Vacuum hands lift steel ring frames with four cups, two at each end of a flat spine, and this bracket carries one pair. The spine is 50 mm wide and ends 150 mm from the hand's centre; the bracket lies on top of it, under an M5 thumb screw 105 mm from the centre. The cup holders have M8 x 0.75 threads and stand 178 mm from the centre, 42 mm to each side. For smaller frames the pair must slide 52 mm inward without tools, and must stay square while it slides. A frame with its wafer weighs 0.5 kg; allow 10 N at each cup, up or down. Carriers cover the spine within 30 mm of the centre. On one hand in four a ring under the spine stops the cups after 32 mm; there they are moved to holes in the ring instead. On two of the others, M4 screw heads stand 4 mm high on the spine's middle line, out to 41.5 mm from the centre. The yearly need is 160.

Low load and fast-moving hands favour a light flat plate: aluminium 6061-T6, 4 mm thick, laser-cut, tapped and anodised.

It is T-shaped. The head is 100 mm wide to reach both cups, and the 36 mm stem lies on the spine. A slot of 5.5 x 58 mm lets the thumb screw stay in place while the bracket slides its 52 mm. Slid fully in, the stem ends 43 mm from the centre, 13 mm clear of the carrier. On the two hands with screw heads on the spine it is 1.5 mm clear of the heads; a stem 5 mm longer would meet them after 48.5 mm. It keeps 7 mm of metal behind the slot.

Two pairs of M4 threads, 125 and 146 mm from the centre, stand 27.2 mm either side of the middle. Screws in them reach down past the spine's edges with 0.2 mm play, and together with the thumb screw they keep the bracket square to 0.6 degrees while it is fully out. The outer pair alone would not keep it square while it slides: after 41 mm its screws pass the thumb screw, and the bracket could turn by 7 degrees; fully in, they stand 11 mm from it, and it could still turn by 2.3. Two pairs 21 mm apart hold it within 0.4 mm in 21 mm, or 1.1 degrees, all the way. The head's shoulders begin 115 mm from the centre, to make room for the inner pair.

Pushed up, the cups bend the slotted stem most at the thumb screw, 73 mm away: 20 x 73 N mm over 81 mm³ is 18 MPa. The head is cut back between the cups.

The part in OpenSCAD (millimetres):

```openscad
// Cup bracket.

$fn = 96;

// Spans are [low, high]
HAND_SPINE_X = [-25, 25];
HAND_SPINE_Y = [-150, 150];
HAND_SPINE_Z = [22, 30];
CUP_BRACKET_X = [-50, 50];
CUP_BRACKET_Y = [95, 185];
CUP_BRACKET_Z = [HAND_SPINE_Z[1], HAND_SPINE_Z[1] + 4];
CUP_XS = [-42, 42];
CUP_Y = 178;
KNOB_Y = 105;
HAND_ADJUST = 52;

// Two pairs of M4 adjuster screws: their tips flank the spine, to keep the bracket square as it slides
ADJUSTER_D = 4;
ADJUSTER_XS = [HAND_SPINE_X[0] - 2.2, HAND_SPINE_X[1] + 2.2];
ADJUSTER_YS = [125, HAND_SPINE_Y[1] - 4];

// Rounds the outer corners, then the inner ones, to r.
module rounded(r) {
    offset(r = -r) offset(delta = r)
        offset(r = r) offset(delta = -r)
            children();
}

module outline() {
    x0 = CUP_BRACKET_X[0];
    x1 = CUP_BRACKET_X[1];
    y0 = CUP_BRACKET_Y[0];
    y1 = CUP_BRACKET_Y[1];
    polygon([
        [-18, y0], [18, y0], [18, 115], [x1, 125],
        [x1, y1], [33, y1], [33, 166], [-33, 166],
        [-33, y1], [x0, y1], [x0, 125], [-18, 115]
    ]);
}

module window() {
    offset(r = 2.5) offset(delta = -2.5)
        translate([-2.75, KNOB_Y - 3])
            square([5.5, HAND_ADJUST + 6]);
}

module cup_bracket() {
    translate([0, 0, CUP_BRACKET_Z[0]])
        linear_extrude(height = CUP_BRACKET_Z[1] - CUP_BRACKET_Z[0])
            difference() {
                rounded(3) outline();
                window();  // slides in for 200 mm frames
                for (x = CUP_XS)
                    translate([x, CUP_Y]) circle(d = 8);
                for (x = ADJUSTER_XS, y = ADJUSTER_YS)
                    translate([x, y]) circle(d = ADJUSTER_D);
            }
}

cup_bracket();
```
